Design the support for the upper four screws of the power board in a small balancing robot, built 20 times a year. All positions are in mm from the middle of the axle, with x to the right, y to the rear and z up: the board's underside is at y = −39.5, with M3 holes at x = ±28.5, z = 47 and 87.5, and its edges are at x = ±32.75; the frame slab behind has its face at y = −24.5 and M3 threads at (x, z) = (±36, 38) and (±36, 83). The battery lead comes out of the slab within x = ±15 below z = 46 and must pass freely, and the board sees 20 N pushes from plugs as well as forward falls on to its relay.

Four posts, one behind each board screw, carry pushes and falls straight to the slab across the 15 mm gap. They are 10 mm across and take M3 inserts in their ends.

A crossbar joins the upper pair and a leg runs down each side. The result is one piece that holds the hole pattern for the board, with the lower middle open for the battery lead. Bar and legs are only 4.2 mm deep, because the posts do the carrying.

The fixing ears sit beside the posts at x = ±36. There a 2.5 mm key passes the board's edge, so mount and board can be removed together once the board's lower screws are out. Each ear is 3 mm thick, which leaves 5 mm of an M3 × 8 screw in the slab, and a gusset runs from it up to half the post's height.

The part is printed flat in PETG filament with the posts upward.

CAD program (build123d, mm):

```python
"""Power board mount."""

from build123d import *

M3_CLEAR = 3.4
M3_SINK = 6.2
M3_INSERT = 4
INSERT_HOLE = 6.5
SLAB_FRONT = -24.5
POWER_X, POWER_Z, POWER_POST_R, POWER_POST = 28.5, (87.5, 47, 1), 5, 15
POWER_EAR_X, POWER_EAR_Z, POWER_EAR_THICK, POWER_BAR = 36, (83, 38), 3, 4.2
SIDES = (1, -1)
ON_BASE = (Align.CENTER, Align.CENTER, Align.MIN)
UNDER = (Align.CENTER, Align.CENTER, Align.MAX)


def front(y):
    """A plane across the robot that looks forward; its axes are x and z."""
    return Plane.XZ.offset(-y)


def seats(plane, points):
    """Places on a plane, each with its z out of the material."""
    return [plane.location * Pos(point) for point in points]


def bore(places, d, depth):
    """A blind hole under each place."""
    with Locations(*places):
        Cylinder(d / 2, depth, align=UNDER, mode=Mode.SUBTRACT)


def sunk(places, depth, sink=20):
    """An M3 clearance hole under each head's seat, and the head's counterbore above it."""
    bore(places, M3_CLEAR, depth)
    with Locations(*places):
        Cylinder(M3_SINK / 2, sink, align=ON_BASE, mode=Mode.SUBTRACT)


def hull(*circles):
    """The sketch stretched round circles (x, y, radius): their discs and the tangents between them."""
    with BuildSketch() as outline:
        for x, y, r in circles:
            with Locations((x, y)):
                Circle(r)
        corners = []
        for (x0, y0, r0), (x1, y1, r1) in zip(circles, (*circles[1:], circles[0])):
            along = Vector(x1 - x0, y1 - y0)
            lean = (r0 - r1) / along.length
            out = along.normalized() * lean + along.normalized().cross(Vector(0, 0, 1)) * (1 - lean**2) ** 0.5
            corners += [Vector(x0, y0) + out * r0, Vector(x1, y1) + out * r1]
        Polygon(*corners, align=None)
    return outline.sketch


POWER_PLANE = front(SLAB_FRONT - POWER_POST)
POWER_EARS = [(s * POWER_EAR_X, z) for z in POWER_EAR_Z for s in SIDES]
POWER_HOLES = [(s * POWER_X, z) for z in POWER_Z for s in SIDES]
POWER_INSERTS = seats(POWER_PLANE, POWER_HOLES[:4])

base = front(SLAB_FRONT)
with BuildPart() as mount:
    # Crossbar and two legs
    with BuildSketch(base):
        with Locations((0, POWER_Z[0])):
            Rectangle(2 * POWER_X, POWER_BAR)
        with Locations(*[(s * POWER_X, sum(POWER_Z[:2]) / 2) for s in SIDES]):
            Rectangle(POWER_BAR + 0.6, POWER_Z[0] - POWER_Z[1])
    extrude(amount=POWER_BAR)
    fillet(mount.faces().sort_by(Axis.Y)[0].edges(), 1)
    # Each post has an ear beside it, on a gusset
    for (x, z), (ear_x, ear_z) in zip(POWER_HOLES, POWER_EARS):
        with BuildSketch(base):
            add(hull((x, z, POWER_POST_R - 0.2), (ear_x, ear_z, 3.4)))
        extrude(amount=POWER_EAR_THICK)
        with BuildSketch(base.offset(POWER_EAR_THICK)):
            with Locations((x + (ear_x - x) * 0.3, z + (ear_z - z) * 0.3)):
                Circle(POWER_POST_R - 0.8)
        with BuildSketch(base.offset(POWER_POST / 2)):
            with Locations((x, z)):
                Circle(POWER_POST_R - 0.8)
        loft()
    with Locations(*POWER_INSERTS):
        Cylinder(POWER_POST_R, POWER_POST, align=UNDER)
    sunk(seats(front(SLAB_FRONT - POWER_EAR_THICK), POWER_EARS), POWER_EAR_THICK)
    bore(POWER_INSERTS, M3_INSERT, INSERT_HOLE)

result = mount.part
```
